- Cushions two battery cells under a sheet-metal clamp, so that they neither rattle nor rub on its edges.
- Gap between clamp and cell: 2 mm at all four places.
- Two places lie over the cells, one on the crown of each 26 mm cylinder, under a strap 44 mm wide.
- Two lie at the cells' ends, on tabs 16 mm wide and 16 mm deep. Each tab is centred on the line where the cells touch, so one pad there must press on both.
- The cells weigh 55 g each and are changed every few years. The pads should stay on the clamp meanwhile.
- Dry, closed box at room temperature.
- 1,200 a year, all alike if possible.

One size serves all four places: 14 × 10 mm, which fits the 16 mm tab with 1 mm to spare on each side. At the cells' ends it reaches 7 mm past the line between them, so it bears on both.

The foam is 3 mm thick and is squeezed to 2. A third of its height keeps it pressing when cells or bends vary by a few tenths, and two light cells need no more force than that.

It is cut from self-adhesive sheet, so it sticks to the clamp and comes away with it when the cells are changed. The corners are rounded by 1 mm.

The model, in CadQuery:

```python
"""Cell pad."""

import cadquery as cq

CELL_PAD = (14, 10, 3)

# self-adhesive; presses on the cells and keeps the clamp off them
pad = cq.Workplane("XY").box(*CELL_PAD, centered=(True, True, False)).edges("|Z").fillet(1)

result = pad
```
